Under the air outlet of a wet vacuum's tank, a float must rise freely and close the outlet. This part guides it and hangs from the head. Heights are from the underside of the head's screw bosses.
- Four bosses for 4.2 mm screws, on a radius of 68 mm, 90° apart.
- It also clamps the float's rubber seat: radius 38 to 63.5 mm, 3 mm thick, against a ring of the head at +2.5 mm.
- Float: 99 mm across, 120 mm high, about 115 g, standing on an open neck of 60 mm. It needs 52 mm of rise, and touches the seat when its foot is 110.6 mm below the datum.
- Air to the 76 mm outlet must pass freely with the float down.
- A filter basket surrounds it: radius 78 mm, floor at −170 mm.
- Gritty water; 20,000 a year.

In use the load is only the float's weight, so what matters is free movement in gritty water. I use a PP pot, injection moulded, with a 5 mm side wall and a 3 mm floor and flange.

Lifted off and put down, though, the head stands on this part with about 10 kg. If it lands on one edge, the nearest of the eight ribs can take nearly all of the 100 N, for the 3 mm floor bends too easily to pass much on to the others. That rib is 152 mm long and 8 mm wide at its narrowest. In a 3 mm side wall, with fixed ends and E = 1,300 MPa, it would buckle at 4π² × 1,300 × 18 / 152² = 40 N. It widens toward the top, but that adds only about a third, so it would give way. The 5 mm side wall raises the 40 N to 185 N. The extra 2 mm lie outside, where the screw heads and the basket leave room, so the float keeps its gap.

Its floor lies at −162.5 mm, which gives the float its 52 mm of rise. The inner radius grows from 52 mm at the floor to 53.5 mm at the top. That is draft for the mould, and it leaves the float about 3.5 to 4 mm all round, so grit does not jam it.

Eight windows, 29 to 33 mm wide, run from the floor to 10 mm below the top. Above the resting float about 32 mm of their height stays open: 8 × 29 × 32 = 7,400 mm², against 4,500 mm² in the outlet.

A 40 mm hole in the floor lets grit fall out and still carries the float's neck. The flange, 76 mm in radius, takes the screws and squeezes the seat by 0.5 mm, or 17 %.

The model, in FreeCAD:

```python
"""Float cage. Z points up from the tank's rim; the brief's datum, the cage's top, is at z = -92.5."""

import FreeCAD as App
import Part
from FreeCAD import Vector
from math import cos, radians, sin, tan, pi

wall = 3  # floor and flange
side_wall = 5  # one rib can carry the head when it is put down on an edge
boss_h = 15
clear_d = 4.8
throat_z = -77.5
cage_line, cage_ribs = [(53.5, throat_z - boss_h), (52, -255)], 8
float_neck = 30
cage_screws = [(68 * cos(radians(a)), 68 * sin(radians(a))) for a in (0, 90, 180, 270)]


def cage(line, thick, side, flange_r, ribs, rib_w, notch):
    """A flanged pot with windows between its ribs."""
    (r1, z1), (r0, z0) = line
    profile = Part.makePolygon([
        Vector(r, 0, z)
        for r, z in (
            (r1, z1),
            (flange_r, z1),
            (flange_r - 0.05, z1 - thick),
            (r1 + side, z1 - thick),
            (r0 + side, z0 - thick),
            (0, z0 - thick),
            (0, z0),
            (r0, z0),
            (r1, z1),
        )
    ])
    pot = Part.Face(profile).revolve(Vector(0, 0, 0), Vector(0, 0, 1), 360)

    half = pi / ribs - rib_w / 2 / r0
    bottom = z0 - thick - 1
    top = z1 - 10

    def outline(z, inset):
        """The window's outline at height z, with every side moved in by inset."""
        x0 = (r0 - notch) * cos(half) + inset
        x1 = (r0 + 24) * cos(half) - inset
        y0, y1 = (x * tan(half) - inset / cos(half) for x in (x0, x1))
        return Part.makePolygon([
            Vector(x, y, z)
            for x, y in ((x0, -y0), (x1, -y1), (x1, y1), (x0, y0), (x0, -y0))
        ])

    window = Part.makeLoft(
        [outline(bottom, 0), outline(top, (top - bottom) * tan(radians(0.8)))], True, True
    )
    for i in range(ribs):
        pot = pot.cut(window.rotated(Vector(0, 0, 0), Vector(0, 0, 1), (i + 0.5) * 360 / ribs))
    return pot


result = cage(cage_line, wall, side_wall, 76, cage_ribs, 8, 2)

cage_top = cage_line[0][1]
for x, y in cage_screws:
    result = result.cut(Part.makeCylinder(clear_d / 2, 8, Vector(x, y, cage_top - 8)))

floor_z = cage_line[1][1]
result = result.cut(
    Part.makeCylinder(float_neck - 10, wall + 2, Vector(0, 0, floor_z - wall - 1))
)  # grit falls through

Part.show(result)
```
